This part closes a mower's blade motor from below and holds the bearing nearest the blade. Heights are from the joint with the motor's housing, which is level with the deck's top face; down is negative.

The housing has a 150.05 mm bore and four M5 threads on an 80 mm radius. Everything below the joint must pass a 178 mm hole in the deck. The bearing is 25 x 52 x 15, with its lower face at -68. A 30 x 40 x 7 shaft seal goes below it. A turning cup, 67 mm inside, surrounds whatever lies between -72 and -78, and its floor is at -84.

A struck object can push the blade sideways with 1 kN, 64 mm below the bearing's middle. The other bearing is 106 mm above this one. Wet grass packs round it. Yearly need: 3,000.

The bearing has to sit well below the joint, close to the blade, so the shape is a flange with a hollow cone. The side blow puts 1 kN x (106 + 64) / 106 = 1.6 kN on this bearing. Where the cone meets the flange that makes about 2 MPa, so a cast A356 wall of about 6 mm is set by casting, not by strength.

The flange is 174 mm across, which leaves 2 mm all round in the deck's hole, and 8 mm thick. A spigot 4 mm high centres it in the housing. Spigot, bearing seat and seal seat are machined in one clamping, so that both bearings share one axis.

The bearing's seat is 0.02 mm tight and ends on a shoulder that carries the shaft's position. The nose ends at -78, 62 mm across, and leaves over 2 mm inside the turning cup.

The part in CadQuery (millimetres):

```python
"""Spindle shield."""

import math
import cadquery as cq

CLEAR = {3: 3.4, 4: 4.5, 5: 5.5, 6: 6.6, 8: 9, 10: 11, 12: 13}


def polar(r, angle, about=(0, 0)):
    return about[0] + r * math.cos(math.radians(angle)), about[1] + r * math.sin(math.radians(angle))


PRESS = 0.02
STOCK = 1.5
SPINDLE_STATOR_D = 150
SPINDLE_LOW_BEARING = -68
SPINDLE_NOSE = -78
SPINDLE_SCREWS = [polar(80, 30 + 90 * k) for k in range(4)]

SHIELD_R, SHIELD_FLANGE, SPIGOT_H = 87, 8, 4


def rim(r):
    """Picks the round edges of radius r."""
    return lambda e: e.geomType() == "CIRCLE" and abs(e.radius() - r) < 1e-3


def spindle_shield_casting():
    r = SPINDLE_STATOR_D / 2
    outside = [
        (18, SPINDLE_NOSE),
        (31, SPINDLE_NOSE),
        (32.5, -52),
        (50, -SHIELD_FLANGE),
        (SHIELD_R - 0.3, -SHIELD_FLANGE),
        (SHIELD_R, 0),
        (r, 0),
        (r, SPIGOT_H),
    ]
    inside = [
        (69, SPIGOT_H),
        (68.5, -2),
        (45, -2),
        (27, -51),
        (24.5, -51),
        (24, SPINDLE_LOW_BEARING + STOCK),
        (18.5, SPINDLE_LOW_BEARING + STOCK),
    ]
    return (
        cq.Workplane("XZ")
        .polyline(outside + inside)
        .close()
        .revolve(360, (0, 0), (0, 1))
        .edges().filter(rim(50)).fillet(8)
        .edges().filter(rim(45)).fillet(6)
    )


blank = spindle_shield_casting()

# finished with the boring head
bearing_bore = (
    cq.Workplane("XY", origin=(0, 0, SPINDLE_LOW_BEARING))
    .circle((52 - PRESS) / 2)
    .extrude(17)
)
nose_bore = (
    cq.Workplane("XY", origin=(0, 0, SPINDLE_NOSE))
    .circle(40 / 2)
    .extrude(SPINDLE_LOW_BEARING - SPINDLE_NOSE)
)

holes = (
    cq.Workplane("XY")
    .pushPoints(SPINDLE_SCREWS)
    .circle(CLEAR[5] / 2)
    .extrude(-SHIELD_FLANGE)
)

result = blank.cut(bearing_bore).cut(nose_bore).cut(holes)
```
